Please design the first gear of an actuator's drive, which sits on the motor's shaft.

Measured from the face of the motor's spigot, the 6 mm shaft is 14.5 mm long and cross-drilled at 3.5 mm for a spring pin, 2 x 10 mm. The gear drives a hardened wheel with 53 teeth, module 0.8, pressure angle 20°, which lies between 6.7 and 13.7 mm. The axes are 28 mm apart, within 0.05.

The motor gives 0.25 Nm at 3,000 rpm, 30% of the time. In a sudden jam a clutch further on lets an estimated 3.8 Nm pass, which is 3.8 / 11.9 = 0.32 Nm here.

Motor and gear are put together first and then enter the gearbox through an 18 mm hole. The gears run in grease, at -20 to +55 °C. One per actuator makes 4,000 a year.

The centre distance fixes the teeth: 2 x 28 / 0.8 - 53 = 17. That is also about the fewest that a hob cuts at 20° without undercutting them. The tip circle of 15.2 mm passes the 18 mm hole.

The load is light. In a jam the teeth carry 0.32 / 0.0068 = 47 N, or 47 / (7 x 0.8 x 0.3) = 28 MPa at their roots. Wear at 3,000 rpm decides the material, so it is 16MnCr5, hobbed and case hardened, with a ground bore.

The teeth are 8.5 mm long and overlap the wheel by 0.7 mm at one side and 0.8 mm at the other. The pin goes through a plain hub, so its hole cuts no tooth. At 11 mm the hub covers the pin's ends, and it is smaller than the 11.6 mm root circle, so the hob runs out over it.

Each tooth is cut 0.05 mm thin, so that an error in centre distance doesn't bind the gears.

CAD program (CadQuery, mm):

```python
"""Motor pinion. Z runs away from the motor, from the hub's end, which lies 0.5 mm off the face of the motor's spigot."""

from math import acos, cos, pi, radians, sin, tan
import cadquery as cq

MODULE, PRESSURE_ANGLE, BACKLASH = 0.8, 20, 0.05
PINION_TEETH = 17
PINION_L = 14
PINION_HUB_D = 11
PINION_HUB_L = 5.5
PINION_PIN_D = 2
PINION_PIN_Z = 3
SHAFT_D = 6


def rod(d, z0, z1):
    """A round step between two heights."""
    return cq.Workplane("XY", origin=(0, 0, z0)).circle(d / 2).extrude(z1 - z0)


def tip_diameter(teeth):
    return MODULE * (teeth + 2)


def polar(r, angle):
    return (r * cos(angle), r * sin(angle))


def gear_outline(teeth, z):
    """Involute teeth, the first on +X."""
    pitch, angle = MODULE * teeth / 2, radians(PRESSURE_ANGLE)
    base, root, tip = pitch * cos(angle), pitch - 1.25 * MODULE, tip_diameter(teeth) / 2
    start, flank = max(base, root - 0.1), []
    for step in range(6):
        r = start + (tip - start) * (step / 5) ** 1.5
        roll = acos(base / r)
        half = (pi * MODULE / 2 - BACKLASH) / (2 * pitch) + tan(angle) - angle - tan(roll) + roll
        flank.append((r, half))

    foot = flank[0][1]
    gear = cq.Workplane("XY", origin=(0, 0, z)).moveTo(*polar(root, -foot))
    for tooth in range(teeth):
        turn = 2 * pi * tooth / teeth
        rising = [polar(r, turn - half) for r, half in flank]
        falling = [polar(r, turn + half) for r, half in reversed(flank)]
        gear = (
            gear.lineTo(*rising[0])
            .spline(rising[1:], includeCurrent=True)
            .threePointArc(polar(tip, turn), falling[0])
            .spline(falling[1:], includeCurrent=True)
            .lineTo(*polar(root, turn + foot))
            .threePointArc(
                polar(root, turn + pi / teeth),
                polar(root, turn + 2 * pi / teeth - foot),
            )
        )
    return gear.close()


cross_hole = (
    cq.Workplane("YZ", origin=(0, 0, PINION_PIN_Z))
    .circle(PINION_PIN_D / 2)
    .extrude(PINION_HUB_D, both=True)
)

result = (
    gear_outline(PINION_TEETH, PINION_HUB_L)
    .extrude(PINION_L - PINION_HUB_L)
    .union(rod(PINION_HUB_D, 0, PINION_HUB_L))
    .cut(rod(SHAFT_D, 0, PINION_L))
    .cut(cross_hole)
)
```
